Please design the plate that ties the rear end of a robot's elbow drive to its forearm; 40 a year, the same for both arms. Origin on the elbow's axis, x toward the wrist.

The drive's barrel, 58 mm across, passes through at the origin. The forearm's root block offers a flat from x = 39 to 51, 41 mm wide, with M4 threads at (45, ±9) and 3 mm dowels at (45, ±16.5) that stand 4 mm proud. After assembly a cable coupler, 7 mm across and 20 mm long, must still go in endways at (39.5, 0). A clip for the hand's cable needs an M3 thread at (47, -23) on one arm and at (47, 23) on the other.

The upper arm's bracket comes within 42 mm of the axis, and the forearm's shell turns past at x = 52. Sideways loads pull or push the plate along x with up to 510 N.

The load lies in the plate's plane and is small, so 6 mm 6061 is laser-cut, then bored for the barrel, drilled and tapped.

The outline is a disc of 37 mm radius with a tangent tongue. The disc passes the bracket with 5 mm to spare and leaves 8 mm of metal around the barrel. Two such walls make 2 x 8 x 6 = 96 mm², so a pull of 510 N gives about 5 MPa on average. It also bends the ring, by 510 x 33 / π = 5360 N mm at most; on 6 x 8² / 6 = 64 mm³ that is 84 MPa. 6061-T6 yields at about 240 MPa. The tongue ends at x = 51, flush with the root and 1 mm short of the turning shell. It is 54 mm wide, more than the root needs, to reach both clip threads. With both in every plate, one part serves either arm.

A 12 x 8 mm window between barrel and screws lets the coupler in. It leaves 3 mm to the bore. A push lands on this bridge, 8 mm long: even as a beam on free ends, with all the load in its middle, it sees 510 x 8 / 4 = 1020 N mm on 6 x 3² / 6 = 9 mm³, or 113 MPa, which is under half of yield. The M4 holes are countersunk on the outside, and the dowel sockets are blind, 5 mm deep.

CAD program (build123d, mm):

```python
"""Forearm inner plate."""

import math
from types import SimpleNamespace
from build123d import *

RIGHT, LEFT = -1, 1  # the robot's two arms, as signs of y for each one's clip thread
SIDE = {RIGHT: "right", LEFT: "left"}
DOWEL_SLIP = 3.02
DOWEL_L, DOWEL_IN = 10, 6  # its length, and how much of that is pressed in
LEAD = 0.5  # lead-in chamfer
CLEAR = {2: 2.4, 2.5: 2.9, 3: 3.4, 4: 4.5, 5: 5.5}
SINK = 2.24  # ISO 10642: head diameter in thread diameters
PLATE = 6  # cheeks and inner plates of shoulder and elbow
HUB_FLOOR = 8
SPLINE_SEAT = 2
WALL_T = 7
SHIELD_T = 6
BALL_W = 5
BALL_FLANGE = (26, 1.1)
BALL_FLOAT = 0.1
BRAKE_T = 10
BOARD_T = 1.6
BOARD_GAP = 3
MAGNET_T = 1.2
MAGNET_GAP = 1.3
MAGNET_HUB_L = 3
MAGNET_HUB_LIP = (8, 0.5)
LID_T = 2.5
LID_ROOM = 15.5
BUS_PADS_AT = (0, 60, 144)
LEAD_BRIDGE_H = 5


def module(**sizes):
    """A module's sizes, and those that follow from its output bearing's bore (ring), its reducer and its motor."""
    m = SimpleNamespace(**sizes)
    m.hub_d, m.roller_od, m.core_d, m.tube_d, m.flange_d = m.ring + 5, m.ring + 16, m.ring + 10, m.ring + 18, m.ring + 34
    m.spline_pcd, m.flange_pcd, m.room_d, m.lid_thread = m.ring + 4, m.ring + 26, m.core_d + 1.2, m.core_d + 2
    m.seat_z = HUB_FLOOR + m.cup_l
    m.spline_z, m.wall_z = m.seat_z - m.spline_w, m.seat_z + WALL_T
    m.joint_z, m.ball_z = m.spline_z + SPLINE_SEAT, m.wall_z + BALL_FLANGE[1] - BALL_W
    m.stack_z = m.wall_z + 1 + m.winding
    m.shield_z = m.stack_z + m.stack + m.winding + 1
    m.brake_z = m.shield_z + SHIELD_T
    m.rear_z, m.back_z = m.brake_z - BALL_FLOAT - BALL_W, m.brake_z + BRAKE_T
    m.board_z, m.lid_z, m.cable_z = m.back_z + BOARD_GAP, m.back_z + LID_ROOM, m.back_z + 9.6
    m.shaft_end, m.magnet_z = m.board_z - MAGNET_GAP, m.board_z + BOARD_T + MAGNET_GAP
    m.liner_z, m.bridge_z = m.magnet_z + MAGNET_T + MAGNET_HUB_L, m.board_z + BOARD_T + LEAD_BRIDGE_H
    m.tube_end = m.liner_z - MAGNET_HUB_LIP[1]
    m.length, m.lid_d = m.lid_z + LID_T, m.lid_thread + 3
    return m


SMALL = module(size=14, ring=40, pilot_d=24, hub_bore=36.6, hub_pcd=32, screw=3, teeth_d=35.6, cup_l=24.5, spline_w=6, spline_screws=6, spline_screw_l=10, boss_d=23, boss_pcd=17, boss_screw=4, boss_dowel_pcd=18.5, cable_holes=BUS_PADS_AT[:2],
               stack=8, winding=4, gap_d=35, rotor_bore=26, rated=10, peak=36, speed=225)
CABLE_WAY = 8
ELBOW_R = 37
ROOT_Z = 39
ROOT_T = 12
ROOT_SCREW_Y = 9
ROOT_DOWEL_Y = 16.5
CLIP_AT = (47, 23)
ROLL_Z = ROOT_Z + ROOT_T
DOWN = (Align.CENTER, Align.CENTER, Align.MAX)
X = Vector(1, 0, 0)
Z = Vector(0, 0, 1)


def sin(degrees):
    return math.sin(math.radians(degrees))


def cos(degrees):
    return math.cos(math.radians(degrees))


def polar(r, degrees):
    return r * cos(degrees), r * sin(degrees)


def frame(origin, x, z):
    return Location(Plane(origin, x, z))


def top(z):
    """A face at that height which looks up."""
    return Pos(0, 0, z)


def under(z):
    """A face at that height which looks down; its y runs the other way."""
    return frame((0, 0, z), X, -Z)


def holes(face, spots, d, depth, sink=0, bore=None):
    """Holes into a face, with a 90 degree countersink of that diameter or a counterbore (diameter, depth)."""
    with Locations(*[face * Pos(*spot) for spot in spots]):
        Cylinder(d / 2, depth, align=DOWN, mode=Mode.SUBTRACT)
        if sink:
            Cone(d / 4, sink / 2, (sink - d / 2) / 2, align=DOWN, mode=Mode.SUBTRACT)
        if bore:
            Cylinder(bore[0] / 2, bore[1], align=DOWN, mode=Mode.SUBTRACT)


def sunk_holes(face, spots, thread, depth):
    holes(face, spots, CLEAR[thread], depth, sink=SINK * thread)


def seat_bore(face, d, depth, spot=(0, 0)):
    """A bore that fits, with its lead-in."""
    holes(face, [spot], d, depth, sink=d + 2 * LEAD)


def dowel_sockets(face, spots):
    """Blind holes that slip over the root block's dowels."""
    holes(face, spots, DOWEL_SLIP, DOWEL_L - DOWEL_IN + 1)


def lobe(r, end, half_width, corner=0):
    """A disc with a tongue along x, whose sides are tangent to it."""
    tangent = math.degrees(math.atan2(half_width, end) + math.acos(r / math.hypot(end, half_width)))
    with BuildSketch() as outline:
        with BuildLine():
            ThreePointArc(polar(r, tangent), (-r, 0), polar(r, -tangent))
            Polyline(polar(r, -tangent), (end, -half_width), (end, half_width), polar(r, tangent))
        make_face()
        if corner:
            fillet(outline.vertices().group_by(Axis.X)[-1], corner)
    return outline.sketch


def upright(sketch, z0, z1, mode=Mode.ADD):
    extrude(top(z0) * sketch, z1 - z0, dir=Z, mode=mode)


def windows(*places):
    for x, y, w, h in places:
        with BuildSketch() as window, Locations((x, y)):
            RectangleRounded(w, h, min(w, h, 60) / 5)
        upright(window.sketch, 0, 20, Mode.SUBTRACT)


ROOT_SCREWS, ROOT_DOWELS = ([(ROOT_Z + ROOT_T / 2, s * y) for s in (-1, 1)] for y in (ROOT_SCREW_Y, ROOT_DOWEL_Y))
CLIP_SCREWS = [(CLIP_AT[0], s * CLIP_AT[1]) for s in SIDE]  # one for each arm

with BuildPart() as part:
    upright(lobe(ELBOW_R, ROLL_Z, CLIP_AT[1] + 4, 2), 0, PLATE)
    seat_bore(under(0), SMALL.tube_d, PLATE)
    holes(top(PLATE), CLIP_SCREWS, 3, PLATE)
    windows((ROOT_Z - 1, 0, 12, CABLE_WAY))  # cable way
    sunk_holes(top(PLATE), ROOT_SCREWS, 4, PLATE)
    dowel_sockets(under(0), ROOT_DOWELS)

result = part.part
```
